- Carries a cart's load face on its welded frame: 1,500 N spread over 500 x 500 mm.
- Datum: middle of the cart's rear edge, y forward, z 0 on the frame's top.
- Below: 30 mm steel tubes. Two run lengthwise at x ±235; five run across at y 55, 235, 470, 710 and 840.
- Above: a plastic skin that must lie flat. Its inside is flat over 578 x 878 mm, centred at y 455, with corners of about R34.
- Nut heads 13 mm across stand on the frame at (±100, 55), (±100, 235), (±235, 100) and (±235, 290).
- A pad 20 mm wide with round ends, end centres at y 196 and 240, is welded to the frame and rises through.
- Cables with plugs up to 25 mm pass at (±150, 95).
- Indoors, dry. 300 a year.

Between tubes the largest open field is 210 x 440 mm. At 6 kPa a 3 mm sheet there sees about 0.61 × 0.006 × 210² / 3² = 18 N/mm², little for 5052-H32, and aluminium keeps so large a sheet light. It is laser cut flat, with no bends.

The outline is 572 x 870 mm with R35 corners, which leaves 3 mm or more to the skin's curved edge. Ten rivets hold it, two on each cross tube at x ±170. Their 4.1 mm holes are countersunk to 6.7 mm so that the skin lies flat.

The nut heads get 14 mm holes. The opening round the welded pad is 6 mm larger all round, to clear the weld bead. Two 34 mm holes let the cable plugs through.

The model, in CadQuery:

```python
"""Deck plate."""

import cadquery as cq

SIDES = (-1, 1)  # left, right; the cart drives toward +y, and its rear face is y = 0
RIVET_NUT = {5: (7, 10, 1, 12, 5.5), 6: (9, 13, 1.5, 14, 6.5)}  # hole, head, head height, length, thread length
RIVET_HOLE, RIVET_HEAD = 4.1, 6.7
LENGTH = 910
PLATE_W, PLATE_L, PLATE_R, PLATE_T = 572, 870, 35, 3
CABLE_WAY_D = 34
RAIL_X = 235
REAR_Y, MODULE_Y, MIDDLE_Y = 55, 235, 470
RIVET_X = 170
CASTOR_Y = 775
CASTOR_SPAN = 130
MEMBER_YS = (MIDDLE_Y, CASTOR_Y - CASTOR_SPAN / 2, CASTOR_Y + CASTOR_SPAN / 2)
MODULE_BOLT_X, MODULE_BOLT_YS = 100, (100, 290)
MODULE_BOLTS = [(MODULE_BOLT_X, REAR_Y), (MODULE_BOLT_X, MODULE_Y), *[(RAIL_X, y) for y in MODULE_BOLT_YS]]
CABLE_WAY = (150, 95)
HITCH_BOLT_YS = (196, 240)
HITCH_PAD_W = 20
WELD_ROOM = 6
HITCH_MIDDLE = sum(HITCH_BOLT_YS) / 2

DECK_BOLTS = [(s * x, y) for s in SIDES for x, y in MODULE_BOLTS]
DECK_RIVETS = [(s * RIVET_X, y) for y in (REAR_Y, MODULE_Y, *MEMBER_YS) for s in SIDES]
CABLE_WAYS = [(s * CABLE_WAY[0], CABLE_WAY[1]) for s in SIDES]

HITCH_SLOT_W = HITCH_PAD_W + 2 * WELD_ROOM
HITCH_SLOT_L = HITCH_BOLT_YS[1] - HITCH_BOLT_YS[0] + HITCH_SLOT_W

plate = (
    cq.Workplane("XY", origin=(0, LENGTH / 2, 0))
    .box(PLATE_W, PLATE_L, PLATE_T, centered=(True, True, False))
    .edges("|Z")
    .fillet(PLATE_R)
    .faces(">Z")
    .workplane(origin=(0, 0, 0))
    .pushPoints(DECK_BOLTS)
    .hole(RIVET_NUT[6][1] + 1)  # room for the rivet nuts' heads
    .pushPoints([(0, HITCH_MIDDLE)])
    .slot2D(HITCH_SLOT_L, HITCH_SLOT_W, 90)
    .cutThruAll()
    .pushPoints(CABLE_WAYS)
    .hole(CABLE_WAY_D)
    .pushPoints(DECK_RIVETS)
    .cskHole(RIVET_HOLE, RIVET_HEAD, 90)
)

result = plate
```
